Please design the main leaf for the spring packs that carry and guide the shaking plate of a bowl feeder drive.

Both ends are clamped flat between pieces 23 mm wide and 18 mm long, each centred on an M8 screw. The screws are 76 mm apart, which leaves 58 mm free. In service one end moves parallel to the other, square to the leaf, by up to ±0.36 mm, 100 times a second, for five years of two-shift work. It also turns by up to 0.26° about an axis 14° out of the leaf's plane, which twists the leaf and bends it edgewise by 0.063°. Edgewise, that end also lies up to 0.0095 mm off the arc that this bend alone would give. Each leaf should give 150 to 180 N/mm against the parallel movement.

Other leaves lie 0.9 mm away on either side and must not be touched. The air is dry, with some oil. Eight go into a drive, 4,800 a year.

Stiffness sets the thickness. With the leaf as wide as its clamps, 23 mm, a 1.9 mm gauge gives E·b·t³/L³ = 206,000 × 23 × 1.9³ / 58³ = 167 N/mm, inside the range.

At ±0.36 mm the bending stress is 3 × 206,000 × 1.9 × 0.36 / 58² = 126 MPa. The edgewise turn of 0.063°, or 0.0011 radian, adds 206,000 × 11.5 × 0.0011 / 58 = 45 MPa at the leaf's edges. The 0.0095 mm adds 6 × 206,000 × 11.5 × 0.0095 / 58² = 40 MPa, or about 27 MPa once the leaf's give in shear is counted. The twist, 0.25° or 0.0044 radian, cannot warp the clamped ends, so it bends the leaf's edges over some 5.4 mm beside each clamp and leaves 47 mm to twist freely. That adds 206,000 × 1.9 × 23 × 0.0044 / (4 × 5.4 × 47) = 39 MPa. Together they make about 240 MPa at the edges beside the clamps if these are rigid; the give of the real clamps and their seats lowers it to about 200 MPa. Fatigue life still has to be tested, with all these movements together. Hardened spring steel strip is the natural choice, because it is bought flat and needs no heat treatment after cutting.

The outline is a plain 23 × 94 mm rectangle with 1 mm corners, which covers both clamps to their ends. Two 8.4 mm holes pass the M8 screws. I laser cut it, since hardened strip is hard on a die, then tumble it to take off the burrs from which cracks would start. Blackening gives light rust protection and adds only about 1 µm in the clamp.

CAD program (FreeCAD, mm):

```python
"""Leaf spring."""

import FreeCAD as App
import Part
from FreeCAD import Vector

LEAF_W = 23
LEAF_T = 1.9
CLAMP_L = 18
LEAF_CORNER = 1
CLAMP_HOLE_D = 8.4
LEAF_PITCH = 76  # from screw to screw
thickness = LEAF_T

length = LEAF_PITCH + CLAMP_L
leaf = Part.makeBox(LEAF_W, length, thickness, Vector(-LEAF_W / 2, -length / 2, 0))
corners = [
    e for e in leaf.Edges
    if abs(e.Vertexes[0].Z - e.Vertexes[-1].Z) > thickness / 2
]
leaf = leaf.makeFillet(LEAF_CORNER, corners)

for y in (-LEAF_PITCH / 2, LEAF_PITCH / 2):
    hole = Part.makeCylinder(CLAMP_HOLE_D / 2, thickness + 2, Vector(0, y, -1))
    leaf = leaf.cut(hole)

result = leaf
Part.show(result)
```
